Survey antennas screw onto a 5/8-11 UNC stud; our float offers only a plastic base with a plain hole. This part joins the two. Datum: top face of the base, z 0. The base is 60 mm across, with a 20 mm bore 18 mm deep and an M5 set screw coming in from the side at z -9. The antenna weighs 0.56 kg, has a thread 23 mm deep and a flat hub 40 mm across. Its cable plug hangs down beside the part and comes within 39 mm of the axis. The user turns the antenna to any heading and then fixes it, and it must not lift off when someone grabs it. There is a compass below, and it is always damp. 200 a year.

Everything here is round about one axis, so it is turned from bar. Free-cutting brass C360 threads cleanly, doesn't rust and leaves the compass alone.

The spigot is 19.9 mm for the 20 mm bore and 16 mm long, so it stops 2 mm short of the bottom. A groove 6 mm wide and 1 mm deep runs round it at z -9. The set screw's tip lies in it at any heading, and its sides stop the antenna from lifting off.

A 56 mm flange, 4 mm thick, spreads the antenna's tilting load over the base and stays well clear of the cable plug. Above it a 26 mm stem rises to z 24 and gives the hub its seat. The stud is 20 mm long, 3 mm less than the antenna's thread. Its first 4 mm are relieved to 12.5 mm, so the hub can screw right down onto the stem.

The part in FreeCAD (millimetres):

```python
"""Antenna adapter."""

import FreeCAD as App
import Part
from FreeCAD import Vector

PLAY = 0.1
BASE_H = 18
BASE_BORE = 20
BASE_SET_Z = 9
ADAPTER_FLANGE, ADAPTER_FLANGE_T, ADAPTER_STEM, ADAPTER_H, ADAPTER_SPIGOT_L = 56, 4, 26, 24, 16
SET_GROOVE, SET_GROOVE_W = 1, 6  # the set screw's tip lies in it, so that the antenna can't lift off
SURVEY_D = 15.875
SURVEY_L = 20
SURVEY_RELIEF = 4
SURVEY_CORE = 12.5


def adapter_profile():
    """(radius, z) from the spigot's end to the stud's tip; z = 0 is the flange's seat."""
    spigot, stud, core, tip = (BASE_BORE - PLAY) / 2, SURVEY_D / 2, SURVEY_CORE / 2, ADAPTER_H + SURVEY_L
    return [(spigot - 0.8, -ADAPTER_SPIGOT_L), (spigot, 0.8 - ADAPTER_SPIGOT_L), (spigot, 0), (ADAPTER_FLANGE / 2, 0), (ADAPTER_FLANGE / 2, ADAPTER_FLANGE_T - 0.5),
            (ADAPTER_FLANGE / 2 - 0.5, ADAPTER_FLANGE_T), (ADAPTER_STEM / 2, ADAPTER_FLANGE_T), (ADAPTER_STEM / 2, ADAPTER_H), (core, ADAPTER_H),
            (core, ADAPTER_H + SURVEY_RELIEF), (stud, ADAPTER_H + SURVEY_RELIEF), (stud, tip - 1.5), (stud - 1.5, tip)]


spigot = (BASE_BORE - PLAY) / 2
points = [(0, -ADAPTER_SPIGOT_L), *adapter_profile(), (0, ADAPTER_H + SURVEY_L)]
profile = Part.makePolygon([Vector(r, 0, z) for r, z in points + points[:1]])
adapter = Part.Face(profile).revolve(Vector(0, 0, 0), Vector(0, 0, 1), 360)

groove_base = Vector(0, 0, BASE_SET_Z - BASE_H - SET_GROOVE_W / 2)
groove = Part.makeCylinder(spigot + SET_GROOVE, SET_GROOVE_W, groove_base).cut(
    Part.makeCylinder(spigot - SET_GROOVE, SET_GROOVE_W, groove_base))
adapter = adapter.cut(groove)

result = adapter
Part.show(result)
```
